This is the core of a flat-wick burner. Zero is the flat seat of the font's collar.
- Collar: female thread 22.2 mm, 14 to the inch, from -1 to -8. A cork ring, 31 x 24.5 mm, lies on the seat, 1.7 mm thick when squeezed. The collar's dish has a radius of 18.5 at the seat and widens upward.
- Through the floor, oil-tight: a wick tube 17.4 x 3.0 mm on the centre, and a 2.5 mm vent 5 mm to one side.
- Wick shaft: 2.8 mm where it crosses the walls, parallel to the tube's long side, 5.1 mm to the other side, at +8.15. It is fitted from above with two 10 mm wheels on it, 4 mm either side of the middle.
- On top, at +9.2: four springs at 45 degrees to the shaft, under a plate, each 0.8 mm thick. Hold them for good, with a flame just above.
- Stray oil must drain to the font.
- 10,000 a year.

Heat rules out soft solder, so the body itself holds what lies on it. Four lugs rise from the wall, 1.6 mm through springs and plate, and are staked over into heads.

It is a stepped cup drawn from 2 mm C260 brass. The thread decides that thickness: a full form is about 0.61 × 1.814 = 1.11 mm deep and leaves 0.89. The shank is 9.5 mm long and ends 0.2 mm above the end of the collar's thread.

The cup is 35 mm across, which fits the dish and gives the cork a shoulder. Two notches, 3 mm wide and open at the top, let the shaft drop in with its wheels already on; the plate then shuts them.

The floor has a 17.6 x 3.2 mm slot for the tube and a 2.7 mm hole for the vent, both with 0.1 mm a side for silver braze. A 3 mm hole on the other side drains the wheel chamber.

The part in CadQuery (millimetres):

```python
"""Burner body. Its lugs are staked over the rest, and hold it and the springs without solder.

z = 0 is the underside of the cup's shoulder, which lies on the cork, 1.7 mm above the collar's seat.
COLLAR_Z, REST_Z, LEG_Z, BODY_Z and SHAFT_Z are heights above the table."""

import math

import cadquery as cq

COLLAR_Z = 208.5  # seat of the gasket
REST_Z = 218.5  # underside of the chimney rest
REST_T = 0.8
TUBE_T = 0.4
BODY_T = 2
SPRING_T = 0.8
GAP = 0.1
THREAD_D = 22.2
LEG_Z = REST_Z - SPRING_T
GASKET_T = 2
GASKET_SQUEEZE = 0.3
BODY_Z = COLLAR_Z + GASKET_T - GASKET_SQUEEZE
BODY_R = 17.5
BODY_H = LEG_Z - BODY_Z
SHANK_L = 9.5
FOOT_R, NECK_R, SHOULDER_R = 2.7, 1, 3  # roundings of the body's outer face, from the bottom up
LUG_FLANK, LUG_H = 10.8, SPRING_T + REST_T  # a lug of the body goes through each spring and the rest; its flanks lie this far from x and y
LUG_SPREAD, LUG_HEAD_H = 0.6, 0.6  # as staked
DRAIN_D, DRAIN_X = 3, -5.5  # from the wheel chamber back to the font
WICK = (2, 16)
TUBE_BORE = (2.2, 16.6)
TUBE_SLOT = tuple(size + 2 * (TUBE_T + GAP) for size in TUBE_BORE)
VENT_D = 2.5
VENT_X = 5
WHEEL_D = 10
BITE = 0.9
SHAFT_D = 3.5
STEM_D = 2.8
SHAFT_PLAY = 0.2
SHAFT_X, SHAFT_Z = -(WICK[0] / 2 - BITE + WHEEL_D / 2), REST_Z - (SHAFT_D + SHAFT_PLAY) / 2  # in two notches of the body, shut by the rest
DROP = 3  # how far the shaft sinks into its notches


def wall():
    """The body's sheet, turned about z."""
    neck = THREAD_D / 2
    return (
        cq.Workplane("XZ")
        .moveTo(0, -SHANK_L)
        .lineTo(neck - FOOT_R, -SHANK_L)
        .tangentArcPoint((neck, FOOT_R - SHANK_L), relative=False)
        .lineTo(neck, -NECK_R)
        .tangentArcPoint((neck + NECK_R, 0), relative=False)
        .lineTo(BODY_R - SHOULDER_R, 0)
        .tangentArcPoint((BODY_R, SHOULDER_R), relative=False)
        .lineTo(BODY_R, BODY_H)
        .lineTo(BODY_R - BODY_T, BODY_H)
        .lineTo(BODY_R - BODY_T, SHOULDER_R)
        .tangentArcPoint((BODY_R - SHOULDER_R, BODY_T), relative=False)
        .lineTo(neck + NECK_R, BODY_T)
        .tangentArcPoint((neck - BODY_T, -NECK_R), relative=False)
        .lineTo(neck - BODY_T, FOOT_R - SHANK_L)
        .tangentArcPoint((neck - FOOT_R, BODY_T - SHANK_L), relative=False)
        .lineTo(0, BODY_T - SHANK_L)
        .close()
        .revolve(360, (0, 0), (0, 1))
    )


def lugs(z, height, spread=0):
    """The body's four lugs. Their flanks lie along x and y, the ways that the press tool's cams move to trim the cup's edge."""
    inner_r, outer_r = BODY_R - BODY_T, BODY_R
    inner = math.sqrt(inner_r**2 - LUG_FLANK**2)
    outer = math.sqrt(outer_r**2 - LUG_FLANK**2)
    diagonal = math.sqrt(0.5)
    lug = (
        cq.Workplane("XY", origin=(0, 0, z))
        .moveTo(inner, LUG_FLANK)
        .lineTo(outer, LUG_FLANK)
        .threePointArc((outer_r * diagonal, outer_r * diagonal), (LUG_FLANK, outer))
        .lineTo(LUG_FLANK, inner)
        .threePointArc((inner_r * diagonal, inner_r * diagonal), (inner, LUG_FLANK))
        .close()
    )
    if spread:
        lug = lug.offset2D(spread)
    return lug.extrude(height).mirror("YZ", union=True).mirror("XZ", union=True)


def body_cup(lug_h):
    openings = (
        cq.Workplane("XY")
        .slot2D(TUBE_SLOT[1], TUBE_SLOT[0], 90)
        .moveTo(VENT_X, 0)
        .circle(VENT_D / 2 + GAP)
        .moveTo(DRAIN_X, 0)
        .circle(DRAIN_D / 2)
        .extrude(-SHANK_L)
    )
    bearings = (  # the wick shaft's bearings, open at the top
        cq.Workplane("XZ")
        .center(SHAFT_X, SHAFT_Z - BODY_Z + DROP / 2)
        .slot2D(DROP + STEM_D + SHAFT_PLAY, STEM_D + SHAFT_PLAY, 90)
        .extrude(BODY_R, both=True)
    )
    return wall().union(lugs(BODY_H, lug_h)).cut(openings).cut(bearings)


result = body_cup(LUG_H).union(lugs(BODY_H + LUG_H, LUG_HEAD_H, LUG_SPREAD))
```
